The main crank turns a breaker's main shaft 40° clockwise to close. Datum: shaft axis, front view, breaker open, 0° to the right, anticlockwise positive.

- Shaft 28 mm, key 8 × 7 mm at 90°; 10.1 mm free behind its shoulder.
- Closing: a 20 mm roller pushes clockwise, centre at −64.5°, 50.9 mm out, later 45.5 mm.
- Pins: catch roller 9 mm, at 38 mm, −105.5°; opening spring 10 mm, at 32 mm, −12°; switch 8 mm, at 42 mm, 183.5°.
- Buffer: a 25 mm tappet moves along 50°, its axis offset 33.5 mm toward −40°. Open, its face is 23.5 mm along 50°. It absorbs 35 J in 11.5 mm.
- Overrun stop: a face parallel to 50°, offset 17.5 mm toward −40°, met after 42°.

Torque 70 N m: push roller 1.5 kN, catch roller 1.8 kN (peak 4 kN, estimate), spring 0.7 kN. Greased; 2,000 yearly.

One flat lever, 10 mm thick, can take all these contacts. It is milled from 16MnCr5 and case-hardened, because a roller, a tappet and a stop bear on its edges. Bore, flank and lugs are cut in one set-up, which keeps their angles true.

The push roller runs on a straight flank 10 mm beside a radial line. Its centre therefore stays on that line, and the push keeps its full lever of 45 to 51 mm.

The lug round the opening spring's pin, radius 8.5 mm, also strikes the tappet: 35 J / 11.5 mm = 3.0 kN on average. A separate lug, radius 7 mm at 32 mm and 72.8°, meets the stop face after 42°.

The hub is 44 mm across and leaves 4.3 mm at the keyway's corners. The key is loaded hard when the buffer brakes the shaft and all that it drives: 3.0 kN × 32 mm = 96 N m on average. Its flank then sees 96 N m / 14 mm / (10 × 3 mm) = 230 MPa. A C45 key yields at 340 MPa or more, which leaves a factor of 1.5 for the buffer's peak. The catch roller's peak loads the key too: 4 kN × 38 mm = 152 N m, less the opening spring's 0.7 kN × 32 mm = 22 N m, which stays within the crank. The key's 130 N m give 310 MPa on its flank, which leaves a factor of only 1.1, and that on an estimated peak. The outline's inside corners have a 3.5 mm radius for the cutter. The keyway's have 0.5 mm, too tight to mill, so it is broached before hardening, lined up on the flank. The catch and spring pins get countersunk holes at the rear, to be riveted flush.

The model, in OpenSCAD:

```openscad
// Main crank. One straight flank for the rocker's roller; lugs for the catch roller, the opening spring and buffer, the closing stop and the switch pin.

$fn = 96;
eps = 0.01;

function polar(r, angle, origin = [0, 0]) = origin + r * [cos(angle), sin(angle)];

// Where a point lies, of a piece that stands at origin and is turned by angle.
function turned(point, angle, origin = [0, 0]) = polar(point[1], angle + 90, polar(point[0], angle, origin));

function local(point, origin, angle = 0) = turned(point - origin, -angle);

function way(start, end) = atan2(end[1] - start[1], end[0] - start[0]);

// The angle between the sides a and b of a triangle.
function corner(a, b, opposite) = acos((a * a + b * b - opposite * opposite) / (2 * a * b));

function slant(side, hypotenuse) = asin(side / hypotenuse);

CAM = [0, 0];
MAIN = [-51, 167];
ROCKER = [-40.5, 45.5];
TRIP_LATCH = [-44.5, 90.5];
KEY_W = 8;  // DIN 6885
KEY_HUB_DEPTH = 3.3;
ROOT_R = 0.5;  // in the corners of hubs' keyways
CAM_T = 10;
MAIN_HUB_D = 28;
CAM_ROLLER_PIN = 9;
OPENING_PIN_SEAT = 10;
SWITCH_PIN_SEAT = 8;
RIVET_SINK = 1.2;
CAM_BASE = 18;
CAM_PEAK = 46;
CAM_ROLLER_R = 10;
ROCKER_ARM = 66;
ROCKER_WAY = way(ROCKER, CAM) + corner(ROCKER_ARM, norm(CAM - ROCKER), CAM_BASE + CAM_ROLLER_R);
ROCKER_SWING = way(ROCKER, CAM) + corner(ROCKER_ARM, norm(CAM - ROCKER), CAM_PEAK + CAM_ROLLER_R) - ROCKER_WAY;
// the main shaft closes clockwise; the overtravel lets a prop drop in under the catch roller, and a stop ends the overrun
STROKE = 40;
OVERTRAVEL = 1.2;
OVERRUN = 2;
PUSH_ARM = norm(MAIN - ROCKER) * sin((STROKE + OVERTRAVEL) / 2) / sin((STROKE + OVERTRAVEL + ROCKER_SWING) / 2);
PUSH_ROLLER = polar(PUSH_ARM, way(ROCKER, MAIN) - ROCKER_SWING / 2, ROCKER);
OPENING_PIN = polar(32, -12, MAIN);
BUFFER_LUG_R = 8.5;
BUFFER_WAY = 50;
BUFFER_ARM = 33.5;
BUFFER = turned([local(OPENING_PIN, MAIN, BUFFER_WAY)[0] + BUFFER_LUG_R, -BUFFER_ARM], BUFFER_WAY, MAIN);  // middle of the tappet's face
BUFFER_BLOCK = [45, -27, 16, 32];
STOP_LUG_R = 7;
STOP_ARM = 32;
STOP_LUG = polar(STOP_ARM, BUFFER_WAY - slant(local(MAIN, BUFFER, BUFFER_WAY)[1] - BUFFER_BLOCK[2] - STOP_LUG_R, STOP_ARM) + STROKE + OVERRUN, MAIN);
SWITCH_R = 42;
SWITCH_WAY = 183.5;
SWITCH_PIN = polar(SWITCH_R, SWITCH_WAY, MAIN);
CATCH_R = 38;
CATCH_WAY = way(MAIN, TRIP_LATCH) - 90 + slant(CATCH_R, norm(TRIP_LATCH - MAIN));
CATCH_ROLLER = polar(CATCH_R, CATCH_WAY + STROKE, MAIN);  // the roller when open

// Two circles, joined by their tangents.
module arm(a, ra, b, rb) {
    hull() {
        translate(a) circle(ra);
        translate(b) circle(rb);
    }
}

// In a hub of that bore, toward +x.
module keyway(d, width, depth) {
    translate([0, -width / 2])
        offset(r = ROOT_R) offset(delta = -ROOT_R)
            square([d / 2 + depth, width]);
}

module keyed_bore(d, width, depth, angle = 0) {
    circle(d / 2);
    rotate(angle) keyway(d, width, depth);
}

// Hole for a riveted pin, countersunk in the bottom face.
module rivet_seat(d, place) {
    translate([place[0], place[1], -eps]) {
        cylinder(h = CAM_T + 2 * eps, d = d);
        cylinder(h = RIVET_SINK + eps, r1 = d / 2 + RIVET_SINK + eps, r2 = d / 2);
    }
}

// Rounds every inside corner of the outline.
module rounded_roots(radius) {
    offset(r = -radius) offset(r = radius) children();
}

flank = way(MAIN, PUSH_ROLLER);

module outline() {
    rounded_roots(3.5) {
        circle(22);
        arm(turned([14, -7 - CAM_ROLLER_R], flank), 7,
            turned([53, -7 - CAM_ROLLER_R], flank), 7);
        for (lug = [[CATCH_ROLLER, 10], [OPENING_PIN, BUFFER_LUG_R], [STOP_LUG, STOP_LUG_R], [SWITCH_PIN, 8]])
            arm([0, 0], 14, local(lug[0], MAIN), lug[1]);
    }
}

difference() {
    linear_extrude(CAM_T)
        difference() {
            outline();
            keyed_bore(MAIN_HUB_D, KEY_W, KEY_HUB_DEPTH, 90);
            translate(local(SWITCH_PIN, MAIN)) circle(d = SWITCH_PIN_SEAT);
        }
    rivet_seat(OPENING_PIN_SEAT, local(OPENING_PIN, MAIN));
    rivet_seat(CAM_ROLLER_PIN, local(CATCH_ROLLER, MAIN));
}
```
